This cover protects the encoder on the back of a robot's servo motor from dust and splashing water. Measured from the motor's flat rear face, a circuit board 64 mm across has its top at 9.6 mm, and its leads loop up to 32 mm near the centre. The face has four M4 tapped holes on a 100 mm circle. A soft foam ring, 156 mm outside, 5 mm wide and 3 mm thick, lies on it. An M12 cable socket has to sit in the cover, 49 mm from the centre and facing backwards, with 8 mm of shank inside. The motor's face is an octagon, about 173 mm across its flats. We need 900 a year.

Only the lead loop needs height, so the cover has two levels: a 24 mm step for socket and screws, and a crown 76 mm across and 44 mm high over the board. The low step keeps the screws to M4 × 30.

PC-ABS V0 insulates, resists knocks and slows flame. At 900 a year a simple mould pays, provided that it needs no slides. So every opening faces the draw, the outer walls lean by 1 mm over the step and 2 mm over the crown, and the wall keeps between 2.5 mm and the 2.7 mm of the crown's side.

Four hollow bosses reach down to the motor's face, while the rim stops 2 mm above it. The screws therefore clamp on solid bosses, and the 3 mm foam is squeezed to 2 mm without any feel for it. Tighten them to 0.5 N m and no more: that pulls about 600 N, or 28 MPa on the plastic under each head. Fully tightened, even a class 8.8 screw would pull 4 kN and crush it with 180 MPa. The holes taper from 5.2 mm at the foot to about 4.5 mm at the top, so the core pins release. The socket's hole is 12.2 mm.

The model, in CadQuery:

```python
"""Main cap."""

import cadquery as cq

CLEARANCE = {3: 3.4, 4: 4.5, 5: 5.5, 6: 6.6, 8: 9, 10: 11, 12: 13.5, 16: 17.5, 20: 22}
MAIN_CAP = 156
CAP_STEP = 24
CAP_CROWN = 76
CAP_HEIGHT = 44
CAP_WALL = 2.5
CAP_SOCKET = 49
CAP_RIM = 2
CAP_SCREW = 4
CAP_SCREW_PCD = 100


def cap_body(d, wall):
    """The stepped cap, brought in by the wall."""
    profile = [
        (0, CAP_RIM),
        (d / 2 - wall, CAP_RIM),
        (d / 2 - 1 - wall, CAP_STEP - wall),
        (CAP_CROWN / 2 - wall, CAP_STEP - wall),
        (CAP_CROWN / 2 - 2 - wall, CAP_HEIGHT - wall),
        (0, CAP_HEIGHT - wall),
    ]
    body = cq.Workplane("XZ").polyline(profile).close().revolve(360, (0, 0, 0), (0, 1, 0))

    # top of the crown
    body = body.faces(">Z").edges().fillet(6 - wall)
    # shoulder: the outer edge of the step
    body = (
        body.faces("|Z").faces(">Z[-2]")
        .edges(cq.selectors.RadiusNthSelector(-1))
        .fillet(3.5 - wall)
    )
    # foot of the crown: the inner edge of the step
    return (
        body.faces("|Z").faces(">Z[-2]")
        .edges(cq.selectors.RadiusNthSelector(0))
        .fillet(1 + wall)
    )


d = MAIN_CAP

cap = cap_body(d, 0).cut(cap_body(d, CAP_WALL))

# screw bosses and their drafted holes
bosses = (
    cq.Workplane("XY", origin=(0, 0, CAP_STEP - 1))
    .polarArray(CAP_SCREW_PCD / 2, 45, 360, 4)
    .circle(9.6 / 2)
    .extrude(-(CAP_STEP - 1), taper=1)
)
holes = (
    cq.Workplane("XY")
    .polarArray(CAP_SCREW_PCD / 2, 45, 360, 4)
    .circle((CLEARANCE[CAP_SCREW] + 0.7) / 2)
    .extrude(CAP_STEP, taper=0.8)
)

# socket opening
socket = (
    cq.Workplane("XY", origin=(0, -CAP_SOCKET, CAP_STEP - CAP_WALL))
    .circle(12.2 / 2)
    .extrude(CAP_WALL)
)

result = cap.union(bosses).cut(holes).cut(socket)
```
